Design the small displacer of a two-stage helium refrigerator. It moves gas to and from the coldest space, below 20 K, through a bed of metal shot that it carries inside. Its warm end is near 80 K.

The cold end is the datum. The cylinder's bore is 22 mm, but the 40 mm next to its cold end wall are bare copper of 22.2 mm. Helium should give up its cold to that copper at every point of the 25.4 mm stroke. The displacer stops 1 mm short of the wall.

At 94 mm a link seats on the displacer's end. Its M18 × 1 plug is 8 mm long, and it also holds the seal.

The bed is 86 g of 0.25 mm bismuth shot, 14.6 cm³ as packed. It lies between two porous discs, 17 × 2 mm, with a 2 mm pad under the warmer one. A spring presses on the stack with 47 N and needs the last 11 mm.

It makes 72 cycles a minute in dry helium at 6 to 20 bar. Yearly need: 600.

The displacer joins 80 K to 20 K, so it must conduct little. Phenolic laminate, at about 0.2 W/m K, passes only 0.2 × 146 mm² × 60 K / 80 mm = 0.02 W along its wall. Pressure is nearly equal inside and out, so strength isn't critical.

It is turned from rod to 21.8 mm, 0.1 mm clear of the bore all round. The 17 mm room inside fits the discs and leaves a 2.4 mm wall. With 64.5 mm of shot it holds the 14.6 cm³. At the warm end an M18 × 1 thread takes the link.

The cold end is closed, 7.5 mm thick. Above it a 12 mm chamber collects the gas, and its edge is the ledge for the first disc. Four 2 mm ports lead out, 10 mm from the end.

From there the nose is relieved to 21.2 mm, so helium runs along the copper in a 0.5 mm gap. The relief is 12.5 mm long. With the stroke and end gap it reaches 38.9 mm, still within the 40 mm of copper.

The part in CadQuery (millimetres):

```python
"""Second displacer."""

import cadquery as cq

BREAK = 0.5  # edge chamfer
DISP2_D, DISP2_L, REGEN2_D, REGEN2_Z, PLENUM2, PORTS2 = 21.8, 94, 17, 12.5, (12, 7.5), (4, 2, 10)
CAP_PITCH = 1
CAP_THREAD = 8

d = DISP2_D
length = DISP2_L
room = REGEN2_D
floor = REGEN2_Z
plenum = PLENUM2
ports = PORTS2

count, size, z = ports
p = (
    cq.Workplane("XY")
    .circle((d - 0.6) / 2)
    .extrude(floor)
    .faces("<Z").edges().chamfer(BREAK)
    .faces(">Z").workplane().circle(d / 2).extrude(length - floor)
    .faces(">Z").workplane().hole(room, length - floor)
    .faces(">Z").workplane().hole(room + CAP_PITCH, CAP_THREAD + 2)
    .faces(">Z").workplane().hole(plenum[0], length - plenum[1])
)

port = cq.Workplane("YZ", origin=(0, 0, z)).circle(size / 2).extrude(d)
for k in range(count):
    p = p.cut(port.rotate((0, 0, 0), (0, 0, 1), 360 * k / count))

result = p
```
